A compressed-air milling spindle needs its outer body, which a split clamp for 41 h7 grips over at least 90 mm among chips and coolant; 1,000 a year. Measured rearward from the front face, the nose cap has an M38 x 0.75 thread from 2 to 9 mm and a 36.985 mm pilot ending at 17 mm; the 36.985 mm motor enters from behind and seats at 42.5 mm, with a 25.5 mm hub and a 2 mm pin at 16.2 mm radius ahead of that seat; its lock ring and the rear cap have M38 x 0.75 threads from 94 to 99 and 101 to 108 mm, and the rear cap's shoulder lies at 110 mm. The tool pushes 100 N sideways 82.5 mm ahead of the front face, the lock ring presses the motor forward with an estimated 2 kN, and a stall puts 0.9 N m on the pin.

The clamp and the motor settle the wall: 41 mm outside and a 37 mm bore leave 2 mm. I turn it from stainless steel 303 tube, which stands coolant and does not mark under the clamp as aluminium would. The outside is ground first and both 37 mm seats from it, so nose cap and motor share its axis.

The M38 threads leave about 37.2 mm inside their crests, so the motor slides through the rear one. A 2 mm thick stop with a 31 mm bore seats the motor and lets its hub through. The lock ring shears it with 2,000 N / (π x 37 x 2 mm²) = 9 MPa. Undercuts on both sides give the grinding wheel its run-out.

A 2.5 mm keyway in the stop takes the pin, which carries 0.9 N m / 16.2 mm = 56 N at stall. Bending is worst at the front thread relief, 38.2 mm inside: 100 N x 94 mm / 1,670 mm³ = 5.6 MPa.

The part in CadQuery (millimetres):

```python
"""Housing."""

import cadquery as cq

BODY_D, HOUSING_L = 41, 110  # clamping diameter, h7
MOTOR_D, STOP_D, STOP_Z, STOP_W = 37, 31, 42.5, 2
KEYWAY_W, KEYWAY_R = 2.5, 17.8  # in the stop, for the motor's front pin
CAP_M = 38
CAP_PITCH = 0.75
HOUSING_THREADS = [(CAP_M, CAP_PITCH, 0, 9.5), (CAP_M, CAP_PITCH, HOUSING_L - 16.5, HOUSING_L)]
HOUSING_RELIEFS = [(CAP_M + 0.2, z, z + 2) for z in (HOUSING_THREADS[0][3], HOUSING_THREADS[1][2] - 2)]
STOP_UNDERCUTS = [(MOTOR_D + 0.3, z, z + 1) for z in (STOP_Z - STOP_W - 1, STOP_Z)]  # run-outs for the wheel
HOUSING_OUT = [(BODY_D, 0), (BODY_D, HOUSING_L)]
HOUSING_IN = [(CAP_M, 0), (CAP_M, HOUSING_RELIEFS[0][2]), (MOTOR_D, HOUSING_RELIEFS[0][2] + 1),
              (MOTOR_D, STOP_Z - STOP_W), (STOP_D, STOP_Z - STOP_W), (STOP_D, STOP_Z), (MOTOR_D, STOP_Z),
              (MOTOR_D, HOUSING_RELIEFS[1][1] - 1), (CAP_M, HOUSING_RELIEFS[1][1]), (CAP_M, HOUSING_L)]


housing = (
    cq.Workplane("XZ")
    .polyline([(d / 2, z) for d, z in HOUSING_OUT + HOUSING_IN[::-1]])
    .close()
    .revolve(360, (0, 0), (0, 1))
    .faces("<Z or >Z")
    .edges()
    .chamfer(0.2)
)

for root, start, end in HOUSING_RELIEFS + STOP_UNDERCUTS:
    housing = housing.cut(cq.Workplane(origin=(0, 0, start)).circle(root / 2).extrude(end - start))

housing = housing.cut(cq.Workplane().box(KEYWAY_R, KEYWAY_W, HOUSING_L, centered=(False, True, False)))

result = housing
```
